- Front end of a 6 N m servo motor: holds it to the machine and carries the front bearing. Lengths run rearward from the flange face, angles anticlockwise as seen from the rear.
- Machine: register 110 h7, 6 mm forward; four M8 screws on a 145 mm circle at 45°.
- Stator: octagon 130 mm across flats, starting at 33.5. Four M6 screws arrive from it on a 128 mm circle, first at 22.5°, ending at 12. Two 6 mm pins stand 7 mm out of it on a 126 mm circle at 157.5° and 337.5°.
- Bearing: 52 x 15, front face at 5.5, standing 0.2 proud. A 75 mm plate, 2.5 mm thick, with four M4x12 on a 63 mm circle (0°, 90°) clamps it; the screws' heads reach forward to -1.
- Seal: 80 x 7, from -5.8; behind -2.6 it is hollow from radius 19.4 to 37.5, which makes room for those heads.
- Coil ends: radius 41.2 to 54.1, forward to 15.5.
- Rotor: 75 mm end plate from 27.5, 36 mm shaft collar from 22.5.
- Loads: 920 N radial, 290 N axial, 18 N m; 60 K warming.
- 20,000 a year.

The bracket joins a machine face, a bearing, a seal and a stack, all on one axis. At 20,000 a year it is die-cast in A380. Register, flange face, seal seat and bearing seat are then turned in one chucking, so they share that axis.

The bearing seat is 51.98 mm, a light press. Over 60 K the aluminium outgrows the ring by about 0.03 mm, so the press cannot be relied on. The ring therefore sits between a shoulder with a 45 mm bore and the clamp plate, and the face round the seat lies at 5.7 to leave the ring 0.2 proud.

The M6 threads run from 17 to 33.5, which is 16.5 mm in soft metal, with cored mouths in front. The flange is 7 mm thick and 12 mm at the M8 holes. Behind the register the casting is hollowed, which leaves 3.7 mm behind its front face and 4.1 to 4.5 mm inside its rim. Eight ribs tie the hub to the rim and stop at 9, which is 6.5 mm short of the coil ends. Four slides form shallow panels in the sides.

The model, in build123d:

```python
"""Front bracket."""

import math
from build123d import *

STOCK = 0.8  # on faces that are machined
DRAFT, CORE_DRAFT = 0.7, 2  # outside and inside
WALL = 4.5
RIB = 3.5
LEAD_IN = 0.5
FRAME, FRAME_CORNER = 130, 4  # octagon across flats, radius of its corners
FRONT_L = 33.5
TIE_R = 64
TIE_ANGLE = 22.5
TIE_BOSS = 6.5
CORNER_R, CORNER_ANGLE, CORNER_BOSS = 63, 67.5, 6  # bosses in the four corners that the tie bolts leave free; two of them take the pins
PIN_D = 6
PIN_DEPTH = 8
PIN_DRILL = 5.8
CORNER_CORE, FRONT_CORE_DEPTH = 5.6, 28  # the corner bosses are cored out
FLANGE_T, FLANGE_FLAT = 7, 105
REBATE, REBATE_L, REBATE_R = 0.6, 3, 3.5  # a step along the front of the flange's four sides
PILOT_D, PILOT_H = 109.98, 6
MOUNT_R, MOUNT_HOLE, MOUNT_BOSS, MOUNT_H = 72.5, 9, 10.5, 12
MOUTH_D, MOUTH_DEPTH = 8, 17  # cored mouths of the tie bolts' threads
FRONT_CUP_R, FRONT_WEB_Z, FRONT_HUB_R, FRONT_HUB_Z, FRONT_LIP_D = 45, 10.5, 31, 23.5, 45
PANEL_Z = (12.5, 30)  # shallow panels in the eight faces
SLANT_PANEL, SLANT_STRIP, FLAT_PANEL, FLAT_BAND = (-56, -29), (-63, -59), (-22, 19), (-25, 18)  # from and to, across the slide that forms them
FRONT_BEARING, FRONT_BEARING_Z = (25, 52, 15, 33.6), 5.5  # 6205-2RS C3
FRONT_SEAT_D = FRONT_BEARING[1] - 0.02  # N6
CLAMP_R = 31.5
CLAMP_RECESS_D = 76
CLAMP_GAP = 0.2
SEAL_OD = 80
SEAL_W = 7
SEAL_Z = -5.8
M4_THREAD = 9.5
M4_DRILL = 11


def tan(degrees):
    return math.tan(math.radians(degrees))


def polar(r, degrees):
    return r * math.cos(math.radians(degrees)), r * math.sin(math.radians(degrees))


def circle_of(r, count, start=0):
    return [polar(r, start + 360 * k / count) for k in range(count)]


def flipped(points):
    """As seen from the front."""
    return [(x, -y) for x, y in points]


TIES, CORNERS, MOUNTS = circle_of(TIE_R, 4, TIE_ANGLE), circle_of(CORNER_R, 4, CORNER_ANGLE), circle_of(MOUNT_R, 4, 45)
FRONT_PINS = CORNERS[1::2]
CLAMP_SCREWS = circle_of(CLAMP_R, 4)


def rearward(z):
    return Plane.XY.offset(z)


def forward(z):
    """A plane across the axis that looks to the front; its y points down."""
    return Plane((0, 0, z), x_dir=(1, 0, 0), z_dir=(0, 0, -1))


def rounded_outline(points, plane=Plane.XY):
    """A polygon; a third number is the radius of that corner."""
    with BuildSketch(plane) as outline:
        with BuildLine():
            Polyline(*[p[:2] for p in points], close=True)
        make_face()
        for x, y, radius in (p for p in points if len(p) == 3):
            fillet(outline.vertices().sort_by_distance((x, y, 0))[0], radius)
    return outline.sketch


def half_section(points):
    """The outline, in radius and z, of a round feature."""
    return rounded_outline(points, Plane.XZ)


def octagon_corners(across, corner=FRAME_CORNER, flat=None):
    a, b = across / 2, (flat or across * tan(22.5)) / 2
    return [(x, y, corner) for x, y in [(a, -b), (a, b), (b, a), (-b, a), (-a, b), (-a, -b), (-b, -a), (b, -a)]]


def octagon(plane, across, corner=FRAME_CORNER, flat=None):
    return rounded_outline(octagon_corners(across, corner, flat), plane)


def rounds(plane, centres, radius):
    with BuildSketch(plane) as circles:
        with Locations(*centres):
            Circle(radius)
    return circles.sketch


def spokes(plane, inner, outer, width, count, start):
    with BuildSketch(plane) as bars:
        with PolarLocations((inner + outer) / 2, count, start):
            Rectangle(outer - inner, width)
    return bars.sketch


def tapped(centres, d, pitch, mouth, way, thread, drilled):
    """Blind threads along z as a solid: the thread at its major diameter, then the tap drill's hole and point."""
    core = (d - pitch) / 2
    section = [(0, 0), (d / 2, 0), (d / 2, thread), (core, thread), (core, drilled), (0, drilled + core * tan(20))]
    with BuildPart() as hole:
        revolve(half_section([(r, mouth + way * depth) for r, depth in section]), Axis.Z)
    return [Pos(x, y) * hole.part for x, y in centres]


def pin_holes(centres, mouth, way, d=PIN_D, drill=PIN_DRILL, depth=PIN_DEPTH):
    """Reamed holes for pins."""
    core = drill / 2
    section = [(0, 0), (d / 2 + 0.3, 0), (d / 2, 0.3), (d / 2, depth), (core, depth), (core, depth + 1), (0, depth + 1 + core * tan(20))]
    with BuildPart() as hole:
        revolve(half_section([(r, mouth + way * z) for r, z in section]), Axis.Z)
    return [Pos(x, y) * hole.part for x, y in centres]


def front_room():
    """The hollow for the front coil ends, with its hub, bosses and ribs."""
    top, floor = FRONT_L + STOCK, WALL
    with BuildPart() as room:
        extrude(octagon(forward(top), FRAME - 2 * WALL), amount=top - floor, taper=CORE_DRAFT)
        fillet(room.edges().group_by(Axis.Z)[0], 1.5)
        trough = [(FRONT_CUP_R, floor), (FRONT_CUP_R + 0.4, WALL - PILOT_H - STOCK, 1.5), (PILOT_D / 2 - WALL, WALL - PILOT_H - STOCK, 1.5), (PILOT_D / 2 - WALL + 0.4, floor)]
        revolve(half_section(trough), Axis.Z)
        hub = [(0, floor), (FRONT_CUP_R, floor), (FRONT_CUP_R - 0.4, FRONT_WEB_Z, 1), (FRONT_HUB_R + 0.7, FRONT_WEB_Z, 1.5), (FRONT_HUB_R, FRONT_HUB_Z, 1), (0, FRONT_HUB_Z)]
        revolve(half_section(hub), Axis.Z, mode=Mode.SUBTRACT)
        extrude(rounds(rearward(floor), CLAMP_SCREWS, 5), amount=FRONT_HUB_Z - 2.5 - floor, taper=3, mode=Mode.SUBTRACT)
        extrude(rounds(rearward(floor), TIES, TIE_BOSS + 0.5), amount=top - floor, taper=1.5, mode=Mode.SUBTRACT)
        extrude(rounds(rearward(floor), CORNERS, CORNER_BOSS + 0.5), amount=top - floor, taper=1.5, mode=Mode.SUBTRACT)
        extrude(spokes(rearward(-PILOT_H), FRONT_CUP_R - 3, TIE_R, RIB + 1, 8, TIE_ANGLE), amount=PILOT_H + FRONT_WEB_Z - 1.5, taper=3, mode=Mode.SUBTRACT)
    return room.part


def front_panels(across, from_z, to_z, depth):
    """One shallow panel, as the slide that draws along +x forms it, and its copies for the other three slides."""
    with BuildPart() as panel:
        with BuildSketch(Plane.YZ.offset(FRAME / 6)):
            with Locations((sum(across) / 2, (from_z + to_z) / 2)):
                RectangleRounded(across[1] - across[0], to_z - from_z, 1.5)
        extrude(amount=FRAME / 2)
        extrude(octagon(rearward(-STOCK), FRAME - 2 * depth), amount=FRONT_L, taper=DRAFT, mode=Mode.SUBTRACT)
    return [panel.part.rotate(Axis.Z, 90 * k) for k in range(4)]


def front_casting():
    face = rearward(-STOCK)
    with BuildPart() as casting:
        extrude(octagon(face, FRAME, 1.5, FLANGE_FLAT), amount=FLANGE_T + STOCK, taper=DRAFT)
        extrude(octagon(face, FRAME), amount=FRONT_L + 2 * STOCK, taper=DRAFT)
        extrude(rounds(face, TIES, TIE_BOSS), amount=FLANGE_T + STOCK, taper=DRAFT)
        for x, y in MOUNTS:
            with BuildPart():
                extrude(rounds(face, [(x, y)], MOUNT_BOSS), amount=MOUNT_H + STOCK, taper=CORE_DRAFT)
                fillet(edges().sort_by(Axis.Z)[-1], 1.5)
        extrude(rounds(forward(-STOCK), [(0, 0)], PILOT_D / 2 + STOCK), amount=PILOT_H, taper=CORE_DRAFT)
        add(front_room(), mode=Mode.SUBTRACT)
        seal, recess, seat, lip = (size / 2 - 0.3 for size in (SEAL_OD, CLAMP_RECESS_D, FRONT_SEAT_D, FRONT_LIP_D))
        ledge, floor, stop = (z - 0.5 for z in (SEAL_Z + SEAL_W, FRONT_BEARING_Z + CLAMP_GAP, FRONT_BEARING_Z + FRONT_BEARING[2]))
        bore = [(0, -PILOT_H - STOCK), (seal, -PILOT_H - STOCK), (seal - 0.3, ledge, 0.6), (recess, ledge), (recess - 0.2, floor, 0.6), (seat, floor), (seat - 0.45, stop, 0.6), (lip, stop), (lip - 0.2, FRONT_HUB_Z), (0, FRONT_HUB_Z)]
        revolve(half_section(bore), Axis.Z, mode=Mode.SUBTRACT)
        extrude(rounds(rearward(floor), CLAMP_SCREWS, 1.6), amount=M4_DRILL, taper=1.5, mode=Mode.SUBTRACT)
        extrude(rounds(face, TIES, MOUTH_D / 2), amount=MOUTH_DEPTH + STOCK, taper=CORE_DRAFT, mode=Mode.SUBTRACT)
        extrude(rounds(forward(FRONT_L + STOCK), flipped(TIES), 2.35), amount=FRONT_L + STOCK - MOUTH_DEPTH, taper=CORE_DRAFT, mode=Mode.SUBTRACT)
        extrude(rounds(face, MOUNTS, MOUNT_HOLE / 2 - 0.3), amount=MOUNT_H + STOCK, taper=CORE_DRAFT, mode=Mode.SUBTRACT)
        extrude(rounds(forward(FRONT_L + STOCK), flipped(CORNERS), CORNER_CORE / 2), amount=FRONT_CORE_DEPTH + STOCK, taper=1.3, mode=Mode.SUBTRACT)
        add(front_panels(SLANT_PANEL, *PANEL_Z, 0.8), mode=Mode.SUBTRACT)
        add(front_panels(SLANT_STRIP, *PANEL_Z, 0.4), mode=Mode.SUBTRACT)
        add(front_panels(FLAT_PANEL, PANEL_Z[0] + 4, PANEL_Z[1], 0.3), mode=Mode.SUBTRACT)
        add(front_panels(FLAT_BAND, FLANGE_T + 0.5, PANEL_Z[0], 0.5), mode=Mode.SUBTRACT)
    return casting.part


def front_bore():
    """Radius and z of the seal's seat, the clamp plate's recess and the bearing's seat."""
    seal, recess, seat, lip = (size / 2 for size in (SEAL_OD, CLAMP_RECESS_D, FRONT_SEAT_D, FRONT_LIP_D))
    ledge, floor, stop = SEAL_Z + SEAL_W, FRONT_BEARING_Z + CLAMP_GAP, FRONT_BEARING_Z + FRONT_BEARING[2]
    return [(seal + LEAD_IN, -PILOT_H), (seal, LEAD_IN - PILOT_H), (seal, ledge), (recess, ledge), (recess, floor), (seat + LEAD_IN, floor), (seat, floor + LEAD_IN), (seat, stop), (lip, stop), (lip, FRONT_HUB_Z + 1)]


def flange_rebate():
    """What is milled off the flange's sides; it runs out on the tie bolts' bosses."""
    edge = FRAME / 2 - REBATE
    with BuildSketch() as kept:
        Rectangle(2 * edge, 2 * edge)
        with Locations(*TIES):
            Circle(TIE_BOSS)
        fillet([v for v in kept.vertices() if abs(max(abs(v.X), abs(v.Y)) - edge) < 0.001 and min(abs(v.X), abs(v.Y)) < TIE_R], REBATE_R)
    with BuildSketch() as rebate:
        Rectangle(FRAME + 4, FRAME + 4)
        add(kept.sketch, mode=Mode.SUBTRACT)
    return rebate.sketch


pilot = PILOT_D / 2
turned = [(0, -10), (FRAME, -10), (FRAME, 0), (pilot, 0), (pilot, LEAD_IN - PILOT_H), (pilot - LEAD_IN, -PILOT_H), *front_bore(), (0, FRONT_HUB_Z + 1)]
with BuildPart() as bracket:
    add(front_casting())
    revolve(half_section(turned), Axis.Z, mode=Mode.SUBTRACT)
    extrude(flange_rebate(), amount=REBATE_L, dir=(0, 0, 1), mode=Mode.SUBTRACT)
    add(tapped(CLAMP_SCREWS, 4, 0.7, FRONT_BEARING_Z + CLAMP_GAP, 1, M4_THREAD + 1, M4_DRILL + 1), mode=Mode.SUBTRACT)
    split(bisect_by=rearward(FRONT_L), keep=Keep.BOTTOM)
    extrude(rounds(Plane.XY, MOUNTS, MOUNT_HOLE / 2), amount=MOUNT_H, mode=Mode.SUBTRACT)
    extrude(rounds(rearward(MOUTH_DEPTH), TIES, 3), amount=FRONT_L, mode=Mode.SUBTRACT)  # M6
    add(pin_holes(FRONT_PINS, FRONT_L, -1), mode=Mode.SUBTRACT)

result = bracket.part
```
